Please design the upper half of the cowl round a wing-mounted propeller motor. It comes off for service and lets cooling air in to the speed controller behind the motor.

Datum: the propeller's axis, with y aft and z up.
- Nacelle behind: its front face is at y -187, where the section is 118 mm wide and rises 59 mm over the axis. The cowl must run flush into it.
- Motor: 50 mm across, turning, and standing out of the cowl's front. Stay behind y -275, clear of the blades.
- Lower cowl: its upper edge is at z -9.15.
- Fixing: on each side, 2.2 mm screws at y -196 and -226, z -16. There the nacelle's seat ends at x 49.8 and the lower cowl's flank begins at x 51.5.

Air load is a few newtons; expect rain and vibration. 120 a year.

Four screws should hold both cowl halves, so this one carries a 1.5 mm lap on each side that reaches down into the 1.7 mm gap between seat and lower cowl. Each screw passes through both halves, with 2.5 mm holes. The lower edge stops at z -8.85, 0.3 mm above the other half.

The skin is 1.1 mm, enough for a light air load, with a 2 mm front wall round a 55 mm mouth. That leaves 2.5 mm round the turning motor, and air enters there.

More air comes in through a scoop sunk in the crown: a round-bottomed trough that deepens to about 7.5 mm and opens into the cowl at its rear. Being sunk, it adds nothing to the outline.

Laps, trough and double-curved skin would need a tool with moving parts. At 120 a year I print it in PA12 powder and paint it.

The part in build123d (millimetres):

```python
"""Cowl top."""

import functools
import math
from bisect import bisect
from itertools import accumulate
from build123d import *

NACELLE = [(-262, 33, -33, 33, 0, 2, 2), (-257, 43, -44, 43, 0, 2, 2), (-245, 52, -54, 52, 0, 2.1, 2.1), (-220, 57, -60, 58, 0, 2.1, 2.1),
           (-185, 59, -62, 59, 0, 2.1, 2.1), (-120, 56, -58, 52, 0, 2.1, 2.1), (-50, 45, -48, 39, 0, 2, 2), (10, 31, -34, 26, 0, 2, 2), (60, 14, -16, 9, 0, 2, 2)]
COWL_Y, COWL_SPLIT, COWL_WALL, COWL_MOUTH = -187, -9, 1.1, 55
COWL_SCREWS, COWL_SCREW_Z, COWL_SEAT = (-196, -226), -16, 53


def block(x0, x1, y0, y1, z0, z1):
    return Solid.make_box(x1 - x0, y1 - y0, z1 - z0, Plane((x0, y0, z0)))


def rod(a, b, d, d2=None):
    """A cylinder or cone from a to b."""
    way = Vector(b) - Vector(a)
    plane = Plane(a, z_dir=way)
    return Solid.make_cone(d / 2, d2 / 2, way.length, plane) if d2 else Solid.make_cylinder(d / 2, way.length, plane)


def between(x0=-2000, x1=2000, y0=-2000, y1=2000, z0=-600, z1=600):
    return block(x0, x1, y0, y1, z0, z1)


def eased(rows, count, sizes):
    """More rows, on curves that pass through the given ones and never overshoot them."""
    steps = [max(abs(v - u) for u, v in zip(a[:sizes], b[:sizes])) ** 0.6 for a, b in zip(rows, rows[1:])]
    rates = [[(v - u) / h for u, v in zip(a, b)] for a, b, h in zip(rows, rows[1:], steps)]
    slopes = [rates[0], *([2 * p * q / (p + q) if p * q > 0 else 0 for p, q in zip(a, b)] for a, b in zip(rates, rates[1:])), rates[-1]]
    out = []
    for i in range(count):
        s, k = i * sum(steps) / (count - 1), 0
        while k < len(steps) - 1 and s > steps[k]:
            s, k = s - steps[k], k + 1
        t, h = s / steps[k], steps[k]
        out.append(tuple((1 + 2 * t) * (1 - t) ** 2 * a + t * (1 - t) ** 2 * h * p + t * t * (3 - 2 * t) * b + t * t * (t - 1) * h * q
                         for a, b, p, q in zip(rows[k], rows[k + 1], slopes[k], slopes[k + 1])))
    return out


def quarter(fullness, count=7):
    """Evenly spaced points on a quarter of a superellipse, from its crown to its side."""
    fine = [(math.sin(k * math.pi / 400) ** (2 / fullness), math.cos(k * math.pi / 400) ** (2 / fullness)) for k in range(200)] + [(1, 0)]
    run = [0, *accumulate(math.dist(a, b) for a, b in zip(fine, fine[1:]))]
    spots = [(bisect(run, s := run[-1] * j / count) - 1, s) for j in range(1, count)]
    return [fine[0], *(tuple(u + (v - u) * (s - run[i]) / (run[i + 1] - run[i]) for u, v in zip(fine[i], fine[i + 1])) for i, s in spots), fine[-1]]


def half_section(back, belly, half, widest, above, below, draft):
    """Points from the back round the left side to the belly."""
    up = (back - belly).normalized()
    return [widest + Vector(half * u, 0, 0) + (end - widest - up * (way * draft * half * u)) * v
            for end, way, points in ((back, 1, quarter(above)), (belly, -1, quarter(below)[-2::-1])) for u, v in points]


def sections(rows, count, draft=0):
    return [half_section(Vector(0, y, z1), Vector(0, y, z0), half, Vector(0, y, mid), above, below, draft) for y, half, z0, z1, mid, above, below in eased(rows, count, 4)]


def inward(grid, wall):
    """The sections of the surface that lies one wall further in."""
    out = []
    for i, row in enumerate(grid):
        before, after = grid[max(i - 1, 0)], grid[min(i + 1, len(grid) - 1)]
        square = Vector(1, 0, 0).cross(row[0] - row[-1]).normalized()
        rounds = [Vector(1, 0, 0), *(b - a for a, b in zip(row, row[2:])), Vector(-1, 0, 0)]
        normals = [t.cross(b - a).normalized() for t, a, b in zip(rounds, before, after)]
        flat = [n - square * n.dot(square) for n in normals]
        out.append([p - n * (wall / n.dot(n)) for p, n in zip(row, flat)])
    return out


def lofted(grid, draft=0, skirt=None):
    """A body through half sections: whole, or its left half, which runs on past the parting by skirt."""
    wires = []
    for row in grid:
        up = (row[0] - row[-1]).normalized()
        ways = [(Vector(1, 0, 0) - up * draft) * (row[1] - row[0]).length, (Vector(-1, 0, 0) - up * draft) * (row[-1] - row[-2]).length]
        edges = [Edge.make_spline(row, ways, parameters=list(range(len(row))), scale=False)]
        if skirt is None:
            edges.append(Edge.make_spline([Vector(-p.X, p.Y, p.Z) for p in row[::-1]], [Vector(w.X, -w.Y, -w.Z) for w in ways[::-1]], parameters=list(range(len(row))), scale=False))
        else:
            corners = [row[-1], *([row[-1] + ways[1].normalized() * skirt, row[0] - ways[0].normalized() * skirt] if skirt else []), row[0]]
            edges += [Edge.make_line(a, b) for a, b in zip(corners, corners[1:])]
        wires.append(Wire(edges))
    return Solid.make_loft(wires)


@functools.cache
def nacelle(wall=0):
    grid = sections(NACELLE, 18)
    return lofted(inward(grid, wall) if wall else grid)


@functools.cache
def cowl():
    front = NACELLE[0][0]
    with BuildPart() as shell:
        add(nacelle() & between(y1=COWL_Y - 0.2))
        add(nacelle(COWL_WALL) & between(y0=front + 2), mode=Mode.SUBTRACT)
        add(rod((0, front - 1, 0), (0, front + 3, 0), COWL_MOUTH), mode=Mode.SUBTRACT)
    return shell.part


def cowl_flanks(x0, x1, z0, z1):
    return [block(*sorted((way * x0, way * x1)), min(COWL_SCREWS) - 4, max(COWL_SCREWS) + 6, z0, z1) for way in (1, -1)]


with BuildPart() as top:
    add(cowl() & between(z0=COWL_SPLIT + 0.15))
    add([flank & nacelle(COWL_WALL / 2) for flank in cowl_flanks(COWL_SEAT - 3, 70, COWL_SPLIT + 0.15, COWL_SPLIT + 3)])
    add(cowl_flanks(COWL_SEAT - 3.1, COWL_SEAT - 1.6, COWL_SCREW_Z - 4, COWL_SPLIT + 2))  # laps
    add([rod((-70, y, COWL_SCREW_Z), (70, y, COWL_SCREW_Z), 2.5) for y in COWL_SCREWS], mode=Mode.SUBTRACT)
    scoop = ((0, -250, 66), (0, -205, 65))
    add(rod(*scoop, 30.4) & nacelle(COWL_WALL / 2) & between(y1=-208))  # air scoop, open at its rear
    add(rod(*scoop, 28) & between(y1=-206), mode=Mode.SUBTRACT)

result = top.part
```
